Rear closure for a mains control box, removable for service; 3,000 a year. Positions in mm from the middle of the bottom edge, sideways and up.

- The box's back is 110 wide and 117 high, with 2.2 mm pilot holes for 2.9 mm tapping screws at 46.5 either side, 23 and 105 up.
- It carries the mains inlet, IEC 60320 C14, set upright at (30, 75.5). The inlet's body passes through the panel and measures 19.6 x 27.1; its two M3 screws are 40 apart, one above the other.
- Relay and transformer inside give off a few watts, which must escape. Fingers must not get in.
- If a wire comes loose and touches it, the panel must not become live. The place at (-12, 92) is free of other parts.

A flat sheet is enough, as the box itself has the returns that it screws to. It is 1 mm DC01 steel, 110 x 117 mm with 2 mm corners, laser cut in one pass and powder coated.

The inlet's cut-out is 20 x 27.5 mm, which leaves 0.2 mm round its body, with 3.4 mm screw holes above and below. The four holes for the cover's own screws are 3.4 mm too, so they forgive small errors in the folded box.

Warm air leaves through three rings of slots centred 38 mm up, below the inlet. Each slot is 2.5 mm wide, far too narrow for a finger. Two 3 mm webs, crossing at right angles, hold the rings together. About 475 mm² stays open.

Steel conducts, so the panel needs an earth of its own: a 4 mm hole takes a clinched stud, and the coat is masked there for bare contact.

The part in OpenSCAD (millimetres):

```openscad
// Cover.

$fn = 96;

CLEAR_3 = 3.4;
BOX_W = 110;
BOX_H = 117;
SHEET = 1;
BEND_R = 1;
CORNER = BEND_R + SHEET;
BOX_SCREW_Y = 46.5;
COVER_SCREW_Z = [23, 105];
// IEC 60320 C14
INLET = [30, 75.5];
INLET_CUT = [20, 27.5];
INLET_PITCH = 40;
VENT_Z = 38;
VENT_RADII = [7, 12, 17];
VENT_W = 2.5;
VENT_WEB = 3;
STUD_D = 4;
COVER_EARTH = [-12, 92];

cover_screws = [for (side = [-1, 1], z = COVER_SCREW_Z) [side * BOX_SCREW_Y, z]];
inlet_screws = [for (side = [-1, 1]) [INLET[0], INLET[1] + side * INLET_PITCH / 2]];

module rounded_rect(size, r) {
    offset(r = r)
        square([size[0] - 2 * r, size[1] - 2 * r], center = true);
}

module webs() {
    rotate(45) {
        square([BOX_W, VENT_WEB], center = true);
        square([VENT_WEB, BOX_W], center = true);
    }
}

module vent() {
    difference() {
        for (r = VENT_RADII)
            difference() {
                circle(r = r + VENT_W / 2);
                circle(r = r - VENT_W / 2);
            }
        webs();
    }
}

module cover() {
    linear_extrude(height = SHEET)
        difference() {
            translate([0, BOX_H / 2])
                rounded_rect([BOX_W, BOX_H], CORNER);
            translate(INLET)
                rounded_rect(INLET_CUT, 1);
            translate([0, VENT_Z])
                vent();
            for (p = concat(cover_screws, inlet_screws))
                translate(p)
                    circle(d = CLEAR_3);
            translate(COVER_EARTH)
                circle(d = STUD_D);
        }
}

cover();
```
